Each of the two glove ports in an argon box's window is a tube pushed through the glass from outside, and this part clamps it from inside, so 24 are needed a year. The glass has a 217 mm hole; the tube, 216 mm outside and 200 mm inside, ends 1 mm past the glass's inner face and has twelve M4 threads on a 208 mm circle in its end, for screws with 7.6 mm heads. Between part and glass lies a rubber gasket, 238 mm outside and 216.5 mm inside, to be pressed from 2 to 1.5 mm; gloved arms pass through all day, the box differs from the room by up to 15 mbar and must stay below 10 ppm of water, the window frame begins 212 mm from the port's axis, and a light beam crosses 61 mm inside the glass.

The ring must press a gasket evenly on glass and keep the way clear for gloved arms. I turn it from aluminium 6061, which is stiff, and takes up no water that it could give back to the dry argon.

Its outside matches the gasket at 238 mm and reaches 10.5 mm over the glass. The bore is 200 mm, flush with the port's tube. With the gasket pressed to 1.5 mm, the ring is still over 0.4 mm off the tube's end, so the screws pull on the rubber and don't bottom. An acetal ring would tip and land on the tube first, as the last sum shows.

Twelve 4.5 mm holes lie on the 208 mm circle, drilled in a jig to match the tube. There the screw heads just stay out of the bore, by 0.2 mm.

Both edges of the face toward the box are rounded to 1 mm, because gloves that rub on square ones all day would wear through. Beside the bore, that leaves the screw heads 0.75 mm of flat seat.

The pressure is no concern: 0.0015 x π/4 x 200² = 47 N over twelve screws. The 10 mm thickness is for stiffness over the 54 mm between screws.

In acetal it would not be enough against tipping, because the screws pull 9.75 mm inside the middle of the gasket's seat on the glass. Even soft rubber, pressed by a quarter, pushes back with about 0.5 MPa, or 0.5 x 10.5 x 9.75 = 51 N mm on each mm of the ring. With a section of 19 x 10³ / 12 = 1583 mm⁴ and 2800 MPa for acetal, the ring would tip by 51 x 110² / (2800 x 1583) = 0.14 rad, or 1.5 mm across the gasket, whose outer edge would then stay loose. In aluminium, at 70,000 MPa, it tips by 0.06 mm, so the gasket is pressed by 0.47 to 0.53 mm.

The model, in build123d:

```python
"""Glove port ring, of aluminium 6061. z = 0 is its face on the gasket, 1.5 inside the glass; the box lies toward -z."""

import math
from build123d import *

RIGHT = (1, 0, 0)
BACK = (0, 1, 0)
UP = (0, 0, 1)
DOWN = (0, 0, -1)
CUT = Mode.SUBTRACT


def polar(r, degrees):
    return r * math.cos(math.radians(degrees)), r * math.sin(math.radians(degrees))


def circle_of(d, count, start=0):
    return [polar(d / 2, start + 360 * k / count) for k in range(count)]


CLEAR = {3: 3.4, 4: 4.5, 5: 5.5, 6: 6.6, 8: 9, 10: 11, 12: 13}
GLOVE_BORE = 200
GLOVE_RIM = 238
GLOVE_SCREWS = circle_of(208, 12)
GLOVE_RING_T = 10
GLOVE_RING_R = 1  # gloves rub on the edges toward the box


def at(origin, z=UP, x=None):
    return Location(Plane(origin=origin, z_dir=z, x_dir=x or (BACK if abs(Vector(z).X) > 0.999 else RIGHT if abs(Vector(z).X) < 1e-9 else UP)))


def pegs(d, starts, way, length, mode=Mode.ADD):
    with Locations(*[at(p, way) for p in starts]):
        Cylinder(d / 2, length, align=(Align.CENTER, Align.CENTER, Align.MIN), mode=mode)


def drill(d, starts, way, depth):
    pegs(d, starts, way, depth, CUT)


def outline(points, plane=Plane.XY):
    """A closed sketch through (u, v), or (u, v, radius) for a round corner."""
    with BuildSketch(plane) as sketch:
        Polygon(*[p[:2] for p in points], align=None)
        for u, v, r in [p for p in points if len(p) == 3 and p[2]]:
            fillet(sketch.vertices().sort_by_distance((u, v, 0))[0], r)
    return sketch.sketch


def turn(profile, mode=Mode.ADD):
    """Revolves (radius, z) about z."""
    revolve(outline(profile, Plane.XZ), Axis.Z, mode=mode)


def annulus(outer, inner, z0, z1, mode=Mode.ADD):
    turn([(inner / 2, z0), (outer / 2, z0), (outer / 2, z1), (inner / 2, z1)], mode)


with BuildPart() as ring:
    annulus(GLOVE_RIM, GLOVE_BORE, -GLOVE_RING_T, 0)
    fillet(ring.edges().filter_by(GeomType.CIRCLE).group_by(Axis.Z)[0], GLOVE_RING_R)
    drill(CLEAR[4], GLOVE_SCREWS, DOWN, GLOVE_RING_T)

result = ring.part
```
